- Fixed to the camshaft of a spring mechanism. It carries the hook by which the shaft is wound, and the roller by which the wound shaft is held.
- Datum: left face, on the camshaft's axis. Angles count in the direction of rotation, which is clockwise as seen from the right.
- Shaft: ISO 14 spline, 6 x 16 x 20. One tooth lies 3.1° ahead of the hook's pin.
- Hook: on the left, 0.8 mm off the face, on an 8 mm pin at 32 mm radius; pull 1.8 kN. Its spring coils round the pin, 14.4 inside, 5 long, with legs reaching 13.8 mm from the pin's axis.
- Roller: on the right, on an 8 mm pin at 35 mm radius, 174° ahead of the hook's pin; 150 N at rest.
- On the right a 30 mm ring clamps the wheel 9 mm from datum. A fixed housing, 47 mm across, begins at 10.5 mm.
- Room: a fixed pin that reaches in to 43 mm radius; a latch 14.5 mm to the right.
- Torque 37 N m, 10,000 cycles. 3,000 a year.

A plain disc of C45, 84 mm across and 13 thick, holds both pins at fixed angles to the spline, so the latch always catches at the same point of the turn. It is turned, its groove and pin holes are milled, and the spline is broached.

- The rim passes the fixed pin with 1 mm to spare.
- A recess 50 mm wide and 4 deep on the right lets the wheel reach over the fixed housing, 1.5 mm clear all round. This saves length on the shaft while the rim keeps its full 13 mm for the pins.
- That leaves 9 mm at the spline: 37 N m / 9 mm = 4.1 kN on 6 × 9 × 2 mm, or 38 MPa.
- The hook's spring can't fit in a 0.8 mm gap, so it sits in a ring groove 5 mm deep round the pin. The groove is 29 mm across to let the legs swing, and breaks out through the rim. A 13 mm post stays standing in it to support the pin. A 1 mm hole anchors the fixed leg.
- Both pin holes are 7.98 mm, for a press fit.

CAD program (CadQuery, mm):

```python
"""Drive wheel. z = 0 is the left face, and z runs to the right; angles in this program count against the rotation."""

import math
import cadquery as cq

SPLINE_PLAY = 0.06
CAM = (70, 271)
CAM_SPLINE = (16, 20, 4)  # ISO 14, 6 x 16 x 20
BACKSTOP, BACKSTOP_FLOAT = (30, 37, 30), 1.5  # the roller clutch in the fixed housing, HFL3030: bore, outside, long; then its play at each end
BACKSTOP_BODY = 47
CRANKS_X = (26, 185)
ANCHOR = (30, 22)
WHEEL_X, WHEEL_T, WHEEL_R = 143, 13, 42
WHEEL_GROOVE = (10.5, 8, 5)  # round the hook's pin, for its spring: radius, wide, deep
HOOK_R, HOOK_AT = 32, 264
HOLD_R = 35
HOLD_AT = 90
O = (0, 0)


def polar(p, r, angle):
    return (p[0] + r * math.cos(math.radians(angle)), p[1] + r * math.sin(math.radians(angle)))


def heading(p, q):
    return math.degrees(math.atan2(q[1] - p[1], q[0] - p[0])) % 360


CRANK_AT = heading(CAM, ANCHOR)
BACKSTOP_RACE_L = BACKSTOP[2] + 2 * BACKSTOP_FLOAT
HOOK_SPRING_R, HOOK_SPRING_LEG = 7.6, 6


def spring_foot(p, turn):
    """Where the fixed leg is hooked in."""
    return polar(polar(p, -HOOK_SPRING_R, turn), HOOK_SPRING_LEG, turn + 90)


HOOK_SPRING_AT = HOOK_AT - 90


def pins(d, *spots):
    """Cylinders through the wheel's thickness."""
    return cq.Workplane("XY").pushPoints(spots).circle(d / 2).extrude(WHEEL_T)


def spline_section(sizes, play=0, turn=0):
    """ISO 14 straight spline; a tooth points along the angle turn."""
    root, tip, tooth = sizes
    sketch = cq.Sketch()
    for angle in (0, 60, 120):
        sketch = sketch.rect(2 * tip, tooth + play, angle=turn + angle)
    return sketch.circle((tip + play) / 2, mode="i").circle((root + play) / 2).clean()


TIGHT = 0.02  # a bought pin's hole is so much under its size


def drive_wheel_blank():
    recess_z = CRANKS_X[1] - BACKSTOP_RACE_L - WHEEL_X
    recess = (
        cq.Workplane("XY", origin=(0, 0, recess_z))
        .circle(BACKSTOP_BODY / 2 + BACKSTOP_FLOAT)
        .extrude(WHEEL_T - recess_z)
    )  # clears the backstop's housing
    return (
        cq.Workplane("XY")
        .circle(WHEEL_R)
        .extrude(WHEEL_T)
        .cut(recess)
        .faces("<Z or >Z")
        .edges()
        .chamfer(0.5)
    )


hook, (r, wide, deep) = polar(O, HOOK_R, HOOK_AT), WHEEL_GROOVE
spline = cq.Workplane("XY").placeSketch(spline_section(CAM_SPLINE, SPLINE_PLAY, CRANK_AT)).extrude(WHEEL_T)
groove = (
    cq.Workplane("XY", origin=(*hook, 0))
    .circle(r + wide / 2)
    .circle(r - wide / 2)
    .extrude(deep)
)

result = (
    drive_wheel_blank()
    .cut(spline)
    .cut(groove)
    .cut(pins(8 - TIGHT, hook, polar(O, HOLD_R, HOLD_AT)))
    .cut(pins(1, spring_foot(hook, HOOK_SPRING_AT)))
)
```
